An upright plate carries three vertical tool slides on the moving carriage of a printer. Origin: on its front face, at the middle slide's centre line, 75 mm above the slides' lower ends.
- In front: slides 55 mm wide, from z = -75 to 208 mm, at x = -80, 0 and 80. Each has M4 threads at ±16 mm from its middle, z = -57 and 193, and 4 mm dowels 5 mm proud on its middle line, z = -69 and 178.
- Behind: a support with M5 threads at x = ±40, z = 82, 118 and 163, and 4 mm dowels 5 mm proud at x = ±20, z = 82.
- A camera bar hangs behind on M5 screws at x = ±40, z = -50, put in from the rear.
- A 1 kg tool may hang on any slide, 150 mm in front of this plate. It should move the plate by less than 5 µm.
- Slides must go back on without realignment.
- 40 a year.

All that the plate has to do is hold several patterns of holes in true relation, so I mill it from 6061-T6 plate in two set-ups, one for each face. It is 215 x 283 mm, just the area the three slides cover.

The tool's moment, 9.8 N x 150 mm, reaches the plate as a couple of about 6 N at the slide's screws, 250 mm apart. The lower pair is 139 mm below the nearest support screw. At 15 mm thickness, bending and twist reach about 2 µm.

Screws for the support go in from the front, and those for the slides from the rear; all heads are sunk so that both faces stay flat. The camera bar's holes are tapped through.

Each pair of dowels meets one reamed hole and one slot that points at it. The hole places the slide and the slot only keeps it upright, so small errors in dowel spacing don't jam.

The part in CadQuery (millimetres):

```python
"""Back plate."""

import cadquery as cq

CLEAR = {4: 4.5, 5: 5.5}
SINK = {4: 8, 5: 10}
LEAD_IN = 0.5
DOWEL = (4, 10)
DOWEL_IN = DOWEL[1] / 2
DOWEL_DEPTH, SLOT_PLAY = DOWEL_IN + 0.5, 1  # of two dowels, the second has this play each way in a slot
BEAM_Z = 1402
WING_TOP = 96
SADDLE_Z = BEAM_Z + WING_TOP
SADDLE = (150, 12)
BACK_PLATE = 15
GUSSET_X = (-40, 40)
GUSSET_SCREWS = (30, 75)
SADDLE_DOWELS = (-20, 20)
HEADS, HEAD_Z = (-80, 0, 80), 1422
Z_WIDTH = 55
Z_BODY = (-75, 208)
Z_MOUNTS, Z_DOWELS = ((-16, 16), (-57, 193)), (-69, 178)
BAR_Z = 1372
BAR_SCREWS = (-40, 40)

FRONT = cq.Workplane("XZ")  # points are (x, z)
REAR = cq.Workplane("ZX", origin=(0, BACK_PLATE, 0))  # points are (z, x)


def dowel_holes(body, face, points):
    """Blind seats with a lead-in chamfer, whose pilot hole goes past the reamer."""
    d = DOWEL[0]
    return (
        body.copyWorkplane(face)
        .pushPoints(points)
        .cskHole(d, d + 2 * LEAD_IN, 90, DOWEL_DEPTH)
        .copyWorkplane(face)
        .pushPoints(points)
        .hole(d - 0.25, DOWEL_DEPTH + 0.7)
    )


def dowel_slots(body, face, points):
    """Slots for the second dowels. The slot points at the hole, and so clocks the piece whatever the distance between the two."""
    d = DOWEL[0]
    mouth = d + 2 * LEAD_IN
    return (
        body.copyWorkplane(face)
        .pushPoints(points)
        .slot2D(2 * SLOT_PLAY + d, d, 90)
        .cutBlind(-DOWEL_DEPTH)
        .copyWorkplane(face)
        .pushPoints(points)
        .slot2D(2 * SLOT_PLAY + mouth, mouth, 90)
        .cutBlind(-LEAD_IN, taper=45)
    )


SADDLE_SCREW_Z = SADDLE_Z + SADDLE[1] / 2 - HEAD_Z
BACK_PLATE_SCREWS = [
    (x, z)
    for x in GUSSET_X
    for z in (SADDLE_SCREW_Z, *(SADDLE_Z + SADDLE[1] + s - HEAD_Z for s in GUSSET_SCREWS))
]
Z_BOLTS = [(z, x + dx) for x in HEADS for dx in Z_MOUNTS[0] for z in Z_MOUNTS[1]]


def make_back_plate():
    """From its front face, on the middle slide's centre line, 75 above the slides' lower ends."""
    plate = (
        cq.Workplane("XY", origin=(0, 0, Z_BODY[0]))
        .box(2 * HEADS[-1] + Z_WIDTH, BACK_PLATE, Z_BODY[1] - Z_BODY[0], centered=(True, False, False))
        .copyWorkplane(FRONT)
        .pushPoints(BACK_PLATE_SCREWS)
        .cboreHole(CLEAR[5], SINK[5], 5.4)
        .copyWorkplane(REAR)
        .pushPoints(Z_BOLTS)
        .cboreHole(CLEAR[4], SINK[4], 4.6)
        .copyWorkplane(FRONT)
        .pushPoints([(x, BAR_Z - HEAD_Z) for x in BAR_SCREWS])
        .hole(5)
    )
    plate = dowel_holes(plate, REAR, [(SADDLE_SCREW_Z, SADDLE_DOWELS[0])])
    plate = dowel_slots(plate, REAR, [(SADDLE_SCREW_Z, SADDLE_DOWELS[1])])
    plate = dowel_holes(plate, FRONT, [(x, Z_DOWELS[0]) for x in HEADS])
    return dowel_slots(plate, FRONT, [(x, Z_DOWELS[1]) for x in HEADS])


result = make_back_plate()
```
